Through a window in the handle of an isolator switch, a fitter reads OFF or ON from this part, which lies still on the floor of a collar while the handle turns over it. From the handle's axis, the floor is 58.8 mm across with a 16 mm boss in its middle, and two screws sit in 7.2 mm wells at (15, -15) and (-13, 17) that must stay within reach; the handle's underside runs 1 mm above the floor, or 0.9 mm when pressed, and its window, 14 mm wide and 15.5 to 26.3 mm out, stands at +y for OFF and +x for ON. Rain can blow in, it gets as cold as -25 °C and as warm as +40 °C, and the yearly need is 50,000.

This is a flat label in a 1 mm gap, so I cut it from white PVC sheet with an adhesive back. PVC doesn't soak up water as card would, and a steel-rule die cuts the outline and all holes in one stroke.

At 0.5 mm thick, the disc keeps 0.4 mm clear of the handle even when that is pressed down. The outside is 58 mm, which leaves 0.4 mm all round in the collar. The 22 mm bore clears the boss by 3 mm, and nothing is lost by it, as the window starts 15.5 mm out.

Two 7.2 mm holes match the screw wells, so the collar can be taken off without peeling the label. They also show which way round it goes. Their edges lie 2.4 mm outside the window at OFF and 4.4 mm at ON, so neither cuts into the reading. The narrowest web, between a hole and the rim, is 4 mm.

The lettering is artwork and isn't set here.

The part in CadQuery (millimetres):

```python
"""Legend disc."""

import cadquery as cq

LEGEND_T = 0.5
DISH_D = 58
GRIP_HOLE = 7.2
COLLAR_SCREWS = [(15, -15), (-13, 17)]
NECK_D = 11


result = (
    cq.Workplane("XY")
    .circle(DISH_D / 2)
    .circle(NECK_D)
    .pushPoints(COLLAR_SCREWS)
    .circle(GRIP_HOLE / 2)  # way to the collar's screws
    .extrude(LEGEND_T)
)
```
